Design the roof of the air duct in a bench chiller; it also carries the power board. Origin: the cooling core's vertical axis at its top face; x to the rear, y to the left.

- Core: M4 threads at x ±12, y ±51.5. A welded 16 mm header lies along y at z 12, from y −30 to 48 with its barb. Leads rise at x 0, y −44 through a grommet for a 10 mm hole. A 7 × 15 mm thermal cut-out sits on the core at x −14, y 0.
- Duct: inner faces x ±63.5, rear wall's outer face x 65, M3 thread at y 60, z −9.
- Right case wall: inner face y −69.5. An M3 screw enters at x 37, z 22, and the grille's M4 thumb screw at x 0, z 10.5.
- Power board: underside z 8, M3 holes at x 23 and 58, y −53, 16 and 61. It sheds heat downwards through a soft pad.
- Hose clip: M3 at x 43, y 106.5.

With the unit tipped to drain, the core's top leans on this part with 20 N. Quantity: 2,000 yearly.

This sheet closes the duct, cools a circuit board and ties the core's top to the case. Aluminium suits all three: I use 1.5 mm 5052, cut, folded and powder coated. The board's heat spreads into the sheet through the pad, and the duct's air passes underneath.

The deck is lowered over the finished core, so a 17 × 79 mm slot clears the header and its barb by 0.5 mm all round. Smaller openings pass the leads and the thermal cut-out.

On the right a flange stands 29 mm up against the case wall. It holds a clinch nut for the case screw and an M4 one for the thumb screw. The 20 N from a tipped core is a small shear load for the M3 case screw. At the rear a 16 mm flange hangs down outside the duct wall and is screwed to it.

Six clinched standoffs carry the board.

The model, in CadQuery:

```python
"""Deck. Roof of the duct. Drawn in the case's coordinates: the brief's origin lies at (100, -24, 285)"""

import cadquery as cq

T, BEND_R = 1.5, 1.5
BEND = T + BEND_R
HALF = 95
INNER = HALF - T
FLAT = INNER - BEND
FLANGE = 16
M3_CLEAR = 3.4
M4_CLEAR = 4.5
M3_CLINCH = 4.2
M4_CLINCH = 5.4
CORE_X, CORE_Y, CORE_Z = 100, -24, 158.5
GRILLE_W = 127
THUMB_Z = 295.5
COLD_T = 6
MODULE_T = 4
BASE_T = 10
BASE_H = 253
CLAMP_Y = 51.5
BASE_X = COLD_T / 2 + MODULE_T
SINK_CUTOUT = (86, -24)
HEADER_D = 16
HEADER_L = 60
DECK_Z = CORE_Z + BASE_H / 2
DUCT_FRONT, DUCT_REAR = CORE_X - GRILLE_W / 2, CORE_X + GRILLE_W / 2
GROMMET_Y = -68
GROMMET_HOLE = 10
BARB_L = 18
CLIP_X, CLIP_Y, CLIP_REACH = 143, 66, 16.5
POWER_AT = (143, -20)
POWER_HOLES = [(x, y) for x in (-20, 15) for y in (-57, 12, 57)]
SCREW_ROW = 307
BASE_ENDS = [(CORE_X + s * (BASE_X + BASE_T / 2), CORE_Y + y) for s in (-1, 1) for y in (-CLAMP_Y, CLAMP_Y)]
POWER_POSTS = [(POWER_AT[0] + x, POWER_AT[1] + y) for x, y in POWER_HOLES]

plate = (
    cq.Workplane("XY", origin=(DUCT_FRONT, -FLAT, DECK_Z))
    .box(GRILLE_W, FLAT + 88, T, centered=False)
)

# Upturned tab against the side of the cover
side_tab = (
    cq.Workplane("YZ", origin=(85, 0, 0))
    .moveTo(-INNER, SCREW_ROW + 7)
    .lineTo(-INNER, DECK_Z + BEND)
    .tangentArcPoint((-FLAT, DECK_Z), relative=False)
    .lineTo(0, DECK_Z)
    .lineTo(0, DECK_Z + T)
    .lineTo(-FLAT, DECK_Z + T)
    .tangentArcPoint((-INNER + T, DECK_Z + BEND), relative=False)
    .lineTo(-INNER + T, SCREW_ROW + 7)
    .close()
    .extrude(150 - 85)
)

# Downturned flange over the baffle
rear_flange = (
    cq.Workplane("XZ", origin=(0, 82, 0))
    .moveTo(CORE_X, DECK_Z)
    .lineTo(DUCT_REAR, DECK_Z)
    .tangentArcPoint((DUCT_REAR + T, DECK_Z - BEND_R), relative=False)
    .lineTo(DUCT_REAR + T, DECK_Z - FLANGE)
    .lineTo(DUCT_REAR + 2 * T, DECK_Z - FLANGE)
    .lineTo(DUCT_REAR + 2 * T, DECK_Z - BEND_R)
    .tangentArcPoint((DUCT_REAR, DECK_Z + T), relative=False)
    .lineTo(CORE_X, DECK_Z + T)
    .close()
    .extrude(82 + 45)
)

part = plate.union(side_tab).union(rear_flange)

# Openings and holes in the plate
part = (
    part.copyWorkplane(cq.Workplane("XY", origin=(0, 0, DECK_Z)))
    .pushPoints([(CORE_X, CORE_Y + BARB_L / 2)])
    .rect(HEADER_D + 1, HEADER_L + BARB_L + 1)
    .cutBlind(T)
    .pushPoints([SINK_CUTOUT])
    .rect(8, 18)
    .cutBlind(T)
    .pushPoints([(CORE_X, GROMMET_Y)])
    .circle(GROMMET_HOLE / 2)
    .cutBlind(T)
    .pushPoints(BASE_ENDS)
    .circle(M4_CLEAR / 2)
    .cutBlind(T)
    .pushPoints([*POWER_POSTS, (CLIP_X, CLIP_Y + CLIP_REACH)])
    .circle(M3_CLINCH / 2)
    .cutBlind(T)
)

# Baffle screw in the rear flange
part = (
    part.copyWorkplane(cq.Workplane("YZ", origin=(DUCT_REAR + T, 0, 0)))
    .pushPoints([(36, DECK_Z - 9)])
    .circle(M3_CLEAR / 2)
    .cutBlind(T)
)

# Clinch nuts in the side tab
part = (
    part.copyWorkplane(cq.Workplane("XZ", origin=(0, -INNER + T, 0)))
    .pushPoints([(137, SCREW_ROW)])
    .circle(M3_CLINCH / 2)
    .cutBlind(T)
    .pushPoints([(CORE_X, THUMB_Z)])
    .circle(M4_CLINCH / 2)
    .cutBlind(T)
)

result = part
```
